This part brings a 5 A secondary circuit out through a plastic case to a ring lug. Datum: outer face of the plastic, positive outward.

1. The plastic is 2.2 mm thick, with a 5.6 mm round hole and a 7.2 mm square pocket behind it.
2. Outside it takes, in order, a plain washer 0.8 mm, an M4 nut 3.2 mm, an M4 ring lug up to 2 mm, a washer 0.8 mm, a spring washer 0.9 mm and a second nut 3.2 mm.
3. A cover closes the space at +12.1 mm.
4. Inside, one or two 1.5 mm² stranded wires are joined to it. The coil lies at -17.3 mm; keep 7 mm away from it.
5. The nuts are tightened to 1.2 N m, and must stay tight although plastic creeps when warm.
6. 80,000 a year.

Tightening to 1.2 N m pulls with about 1200/(0.2 x 4) = 1,500 N, or 170 MPa in the M4 thread. Cold-worked C260 brass carries that and solders well. Heading and thread rolling suit 80,000 a year and need a shape without undercuts.

A 7 mm square collar, 2.6 mm thick, sits in the pocket and takes the torque. Above it a 5.5 mm shoulder, 2.35 mm long, passes through the 2.2 mm plastic. The first nut tightens on this metal: its washer lands on the shoulder even where the plastic is moulded 0.1 mm too thick. With a 2.15 mm shoulder the washer would first have to squeeze the plastic by 0.05 mm. Over the 24 mm² that the collar backs, at about 6,000 MPa for the case's PA6-GF30, that takes 0.05/2.2 x 6,000 x 24 = 3,300 N, and the nut pulls with only 1,500 N, so the plastic would carry the load and creep could loosen the nut. The stud has about 0.15 mm of end play, and its collar stays in the pocket.

With the collar against the plastic, the shoulder ends at +0.15 mm and the thread at +11.5 mm: enough for 8.9 mm of hardware and a 2 mm lug, and 0.6 mm below the cover. Behind the collar, a barrel with a 2.5 mm bore takes both wires for crimping and soldering. It ends at least 8.35 mm from the coil, end play included.

The model, in OpenSCAD:

```openscad
// Terminal stud. z runs outward from the collar's front, 2.2 mm behind the outer face of the plastic.

$fn = 96;

WALL = 2.2;
M4 = 4;
M4_PITCH = 0.7;
COLLAR_W = 7;
COLLAR_H = 2.6;
COLLAR_R = 0.6;
SHOULDER_D = 5.5;
// the shoulder stands proud of the plastic, so the first nut tightens on metal
PROUD = 0.15;
STUD_L = 13.7;
// crimp barrel for two wires of 1.5 mm2, or one doubled
BARREL_D = 4.2;
BARREL_L = 4;
BARREL_BORE = 2.5;
eps = 0.01;

module collar() {
    // takes the spanner's 1.2 N m
    translate([0, 0, -COLLAR_H])
        linear_extrude(COLLAR_H)
            offset(r = COLLAR_R)
                square(COLLAR_W - 2 * COLLAR_R, center = true);
}

// shoulder and chamfered M4 stud, rooted in the collar
module shank() {
    chamfer = M4_PITCH / 2;
    rotate_extrude()
        polygon([
            [0, -eps],
            [SHOULDER_D / 2, -eps],
            [SHOULDER_D / 2, WALL + PROUD],
            [M4 / 2, WALL + PROUD],
            [M4 / 2, STUD_L - chamfer],
            [M4 / 2 - chamfer, STUD_L],
            [0, STUD_L]
        ]);
}

difference() {
    union() {
        collar();
        translate([0, 0, -COLLAR_H - BARREL_L])
            cylinder(d = BARREL_D, h = BARREL_L + eps);
        shank();
    }
    translate([0, 0, -COLLAR_H - BARREL_L - eps])
        cylinder(d = BARREL_BORE, h = BARREL_L + eps);
}
```
